Between the copper and the steel of each stator slot in a 300 V motor there must be insulation, 45,000 pieces a year. Measured from the shaft's axis, the slot runs from radius 57.8 to 75.5 mm, widens from 13.3 to 19.5 mm, has floor corners of 3 mm radius, and is 40 mm long; 56 turns of 1.4 mm wire are drawn into it, a separate cap closes the side toward the bore, and resin then fixes everything. Thermal contacts on the coils open at 145 °C; up to there the insulation must last.

The liner has to follow the slot closely and leave the room to the wire. It is a strip of laminate 0.3 mm thick, PET film between two aramid papers, cut on a steel-rule die and folded hot over a form of the slot's shape. Two folds with an outer radius of 3 mm match the floor corners.

Its flanks run right up to the tooth tips at 57.8 mm. The cap can then overlap them from inside, and no bare steel faces the copper. At 46 mm it stands out 3 mm from each end of the stack, where the wires bend over the sharp edge of the last sheet and the surface path from copper to steel is shortest.

PET alone is cheaper and folds cleanly, but it is commonly classed at 130 °C, and the thermal contacts let the winding reach 145 °C, 15 °C too much. The laminate is classed at 155 °C, 10 °C above that, and at the same 0.3 mm it takes no room from the wire. The cap needs the same class. It is 0.5 mm PET, and its designer is asked for a material of class 155 °C at that thickness; until then the cap is the slot's weak spot.

CAD program (CadQuery, mm):

```python
"""Slot liner."""

import math
import cadquery as cq

SHEET, SHEETS, SLOTS = 0.5, 80, 18
STACK_L = SHEET * SHEETS
SLOT = dict(near=57.8, far=75.5, tooth=7, radius=3)
LINER_T, LINER_OUT = 0.3, 3  # a laminate of PET film between aramid papers, class 155 C
HALF_PITCH = math.radians(180 / SLOTS)


def slot_points(near, far, tooth, inset=0):
    """A stator slot on the x axis between parallel teeth, made smaller by inset at its flanks and floor."""
    flank = lambda x: x * math.tan(HALF_PITCH) - (tooth / 2 + inset) / math.cos(HALF_PITCH)
    floor = far - inset
    return [(near, -flank(near)), (floor, -flank(floor)), (floor, flank(floor)), (near, flank(near))]


LINER_L = STACK_L + 2 * LINER_OUT

outer = slot_points(SLOT["near"], SLOT["far"], SLOT["tooth"])
# the sheet's ends are cut square to the flanks
inner = slot_points(SLOT["near"] + LINER_T * math.sin(HALF_PITCH), SLOT["far"], SLOT["tooth"], LINER_T)

liner = (
    cq.Workplane("XY")
    .polyline(outer + inner[::-1])
    .close()
    .extrude(LINER_L / 2, both=True)
)
# inner folds first, so that the sheet is never cut through
liner = liner.edges("|Z and >>X[-2]").fillet(SLOT["radius"] - LINER_T)
liner = liner.edges("|Z and >X").fillet(SLOT["radius"])

result = liner
```
